A drone's camera hangs between two cheeks and tilts about a cross axis. Each cheek is split through that axis. The rear half belongs to the yoke; this is the front half on the motor's side.

Datum: the tilt axis, with x outward from the camera's middle, y up, z forward, split at z = 0.

- The yoke's half is a disc of 8.6 mm radius from x = 13.35 to 18.2, its round outer edge bevelled 0.6 mm at 45 degrees, and cut flat at y = -7.5. At the split, a ridge 2.4 mm wide stands on top of it up to y = 9.3, and a tab 2.8 mm wide under it down to y = -8.1, both centred on x = 15.8. It has a fixing point at x = 15.8, y = 6.2 and a 1.7 mm locating hole, 2 deep, at y = -6.2.
- The motor's shaft carries a hub with a silicone sleeve, 3.8 mm inside and 5.55 outside, from x = 13.2 to 14.7. The closed cheek must squeeze its wall by 20%, so that it slips at about 12 mN m.
- Beyond the sleeve the hub has a flange 6.4 mm across, to x = 15.9, which must turn freely.
- The camera's side passes at x = 12.8.
- It must come off from the front, so that the camera can be laid in. 60,000 a year.

The squeeze on the sleeve sets the clutch, so the bore comes first. The sleeve's wall is (5.55 - 3.8)/2 = 0.875 mm. A 5.2 mm bore leaves 0.7, which is 20% less.

The bore goes through an inner wall 1.2 mm thick. Behind the wall a hollow 7.2 mm high gives the 6.4 mm flange room to turn, and the wall keeps the hub from pulling out toward the camera.

The cap is moulded in ABS and drawn forward. Its inner face starts at x = 13.35, 0.55 mm from the camera, and leans away toward the front for draft. One 1.4 mm screw goes in from the front at y = 6.2, with its head sunk to 1.6 mm from the split. A peg of 1.55 mm in the yoke's hole keeps the cap from turning about that screw. The outside follows the yoke's disc, with a flat below, a ridge on top and a small tab underneath.

CAD program (FreeCAD, mm):

```python
"""Left cheek cap."""

import math
import FreeCAD as App
import Part
from FreeCAD import Vector

DRAFT = 1
RIB_DRAFT = 0.6
GAP = 0.1
BIG, SMALL = 1.7, 1.4  # thread-forming screws
CLEAR = {BIG: 1.9, SMALL: 1.6}
HEAD_ROOM = {BIG: 3.7, SMALL: 3.1}
CHEEK, CHEEK_IN, CHEEK_OUT, CHEEK_SCREW, TRUNNION = 8.6, 13.35, 18.2, 6.2, 5
CHEEK_X = (CHEEK_IN + CHEEK_OUT) / 2
CHEEK_FLAT, CHEEK_RIDGES = 7.5, [(1.2, 7, 9.3, 3), (1.4, -8.1, -6.5, 3)]  # half width, y from and to, half length of the ridge on top and the tab below
COLLAR, CHEEK_WALL = 7, 1.2


def oblong(x0, x1, y0, y1, z):
    return Part.makePolygon([Vector(x0, y0, z), Vector(x1, y0, z), Vector(x1, y1, z), Vector(x0, y1, z), Vector(x0, y0, z)])


def tapered(x0, x1, y0, y1, z0, z1, draft=DRAFT):
    """The oblong at z0, narrowing toward z1."""
    inset = abs(z1 - z0) * math.tan(math.radians(draft))
    return Part.makeLoft([oblong(x0, x1, y0, y1, z0), oblong(x0 + inset, x1 - inset, y0 + inset, y1 - inset, z1)], True, True)


def rib(x0, x1, y0, y1, root, tip):
    return tapered(x0, x1, y0, y1, root, tip, RIB_DRAFT)


def post(x, y, root, tip, d):
    """A drafted boss or core pin, d across at its tip."""
    root_d = d + 2 * abs(tip - root) * math.tan(math.radians(RIB_DRAFT))
    return Part.makeCone(root_d / 2, d / 2, abs(tip - root), Vector(x, y, root), Vector(0, 0, tip - root))


def counterbore(x, y, mouth, seat, end, size):
    return post(x, y, mouth, seat, HEAD_ROOM[size]).fuse(post(x, y, end, seat, CLEAR[size] - 0.1))


def seam_down(shape):
    """Turn a round shape about the x axis, so that its seam lies below the cap."""
    return shape.rotated(Vector(0, 0, 0), Vector(1, 0, 0), 180)


def shaft_along_x(x0, x1, d):
    return seam_down(Part.makeCylinder(d / 2, x1 - x0, Vector(x0, 0, 0), Vector(1, 0, 0)))


def between_cheeks():
    """The gap that the camera hangs in, drafted to widen toward the front."""
    lean = 20 * math.tan(math.radians(RIB_DRAFT))
    profile = Part.makePolygon([
        Vector(CHEEK_IN, -60, 0),
        Vector(CHEEK_IN + lean, -60, 20),
        Vector(-CHEEK_IN - lean, -60, 20),
        Vector(-CHEEK_IN, -60, 0),
        Vector(CHEEK_IN, -60, 0),
    ])
    return Part.Face(profile).extrude(Vector(0, 120, 0))


def cheek_half():
    """The front half of the left cheek's disc."""
    cheek = shaft_along_x(CHEEK_IN - 1, CHEEK_OUT + 1, 2 * CHEEK)
    cheek = cheek.common(tapered(CHEEK_IN - 2, CHEEK_OUT, -CHEEK_FLAT, CHEEK + 2, 0, CHEEK + 1))
    cheek = cheek.common(seam_down(Part.makeCone(CHEEK + 6.4, CHEEK - 1.6, 8, Vector(CHEEK_OUT - 7, 0, 0), Vector(1, 0, 0))))
    ridges = [rib(CHEEK_X - half, CHEEK_X + half, y0, y1, 0, length) for half, y0, y1, length in CHEEK_RIDGES]
    return cheek.multiFuse(ridges).removeSplitter()


def cheek_bore():
    """The left cheek squeezes the clutch's sleeve in it."""
    return shaft_along_x(CHEEK_IN - 1, CHEEK_IN + 1.6, TRUNNION + 2 * GAP)


def cheek_hollow():
    return tapered(CHEEK_IN + CHEEK_WALL, CHEEK_OUT - 1.3, -COLLAR / 2 - GAP, COLLAR / 2 + GAP, 0, 6)


cap = cheek_half().cut(between_cheeks())
cap = cap.fuse(post(CHEEK_X, -CHEEK_SCREW, 0, -1.6, 1.55)).removeSplitter()  # peg
for hole in [cheek_hollow(), cheek_bore(), counterbore(CHEEK_X, CHEEK_SCREW, CHEEK, 1.6, 0, SMALL)]:
    cap = cap.cut(hole)

result = cap.removeSplitter()
Part.show(result)
```
